This shaft carries the rotor and propeller of a quadcopter's motor at up to 28,860 rpm. Heights are from the arm's top face. Two bearings with a 6 mm bore sit at 2 to 6 and 8.5 to 12.5 mm; their inner rings are 7.9 mm across. The aluminium rotor bell has a 5.2 mm bore, and its boss reaches from 13.1 to 17 mm. The propeller's hub, 7 mm high with a 5 mm bore, stands on the boss under an M5 lock nut 7.1 mm high. The nut is tightened to 1 N m and clamps with 1 kN; owners change propellers often, and the shaft must not turn in the bell. From below, an M3 x 5 screw with a 0.8 mm washer and an O-ring, squeezed to 0.8 mm under the lower bearing, keeps the shaft in against 26 N of thrust. 8,000 a year.

A thread that is used at every propeller change, and journals that must be ground, call for steel. I turn it from quenched and tempered 42CrMo4, then grind the journal and the bell's seat in one holding so that they run true to each other.

The journal is 5.99 mm, a sliding fit in the bearings. Above it a collar, 7.5 mm across and 0.6 mm thick, rests on the upper inner ring without touching the shield, and the bell sits on the collar. The 1 kN shears the collar at 1,000 / (π x 5.99 x 0.6) = 89 MPa.

The seat is 5.23 mm, a 0.03 mm press in the bell. I estimate that it holds 1.4 N m at its loosest, to be tested. It ends 0.2 mm below the boss, so the hub bears on the bell alone.

The stud ends at 32.5 mm, 1.4 mm above the nut. A 2 mm bore saves 0.4 g and leaves 11 mm² in the thread, or 90 MPa. The lower end is tapped M3, 6.5 mm deep.

The part in FreeCAD (millimetres):

```python
"""Motor shaft. The seat centres the bell; the propeller nut draws it square against the collar."""

import FreeCAD as App
import Part
from FreeCAD import Vector

EDGE = 0.3  # length of the lead-ins on the journal and the bell's seat
BEARING_BORE = 6
BEARING_W = 4
BEARING_ZS = (2, 8.5)
TUBE_TOP = BEARING_ZS[1] + BEARING_W
BELL_BORE, PRESS, BOSS_Z = 5.2, 0.03, 13.1  # a boss on the shaft's collar; its press fit holds the shaft against the lock nut's drag
SEAT_Z = 17
SHAFT_END = 1.2
SHAFT_TOP = 32.5
COLLAR_D = 7.5
STUD_D = 5
STUD_CHAMFER = 0.8
JOURNAL_D = BEARING_BORE - 0.01
SHAFT_BORE, SHAFT_TAP_DRILL, SHAFT_THREAD = 2, 14, 6.5


def turned(profile):
    """A solid of revolution about z from (radius, z) points."""
    points = [Vector(r, 0, z) for r, z in profile]
    face = Part.Face(Part.makePolygon(points + points[:1]))
    return face.revolve(Vector(0, 0, 0), Vector(0, 0, 1), 360)


journal, seat, stud, collar = JOURNAL_D / 2, (BELL_BORE + PRESS) / 2, STUD_D / 2, COLLAR_D / 2
seat_top = SEAT_Z - 0.2

result = turned([(1.5, SHAFT_END), (journal - EDGE, SHAFT_END), (journal, SHAFT_END + EDGE), (journal, TUBE_TOP), (collar, TUBE_TOP), (collar, BOSS_Z),
               (seat, BOSS_Z), (seat, seat_top - EDGE), (stud, seat_top), (stud, SHAFT_TOP - STUD_CHAMFER), (stud - STUD_CHAMFER, SHAFT_TOP),
               (SHAFT_BORE / 2, SHAFT_TOP), (SHAFT_BORE / 2, SHAFT_END + SHAFT_TAP_DRILL + 0.15), (1.25, SHAFT_END + SHAFT_TAP_DRILL),
               (1.25, SHAFT_END + SHAFT_THREAD), (1.5, SHAFT_END + SHAFT_THREAD)])
Part.show(result)
```
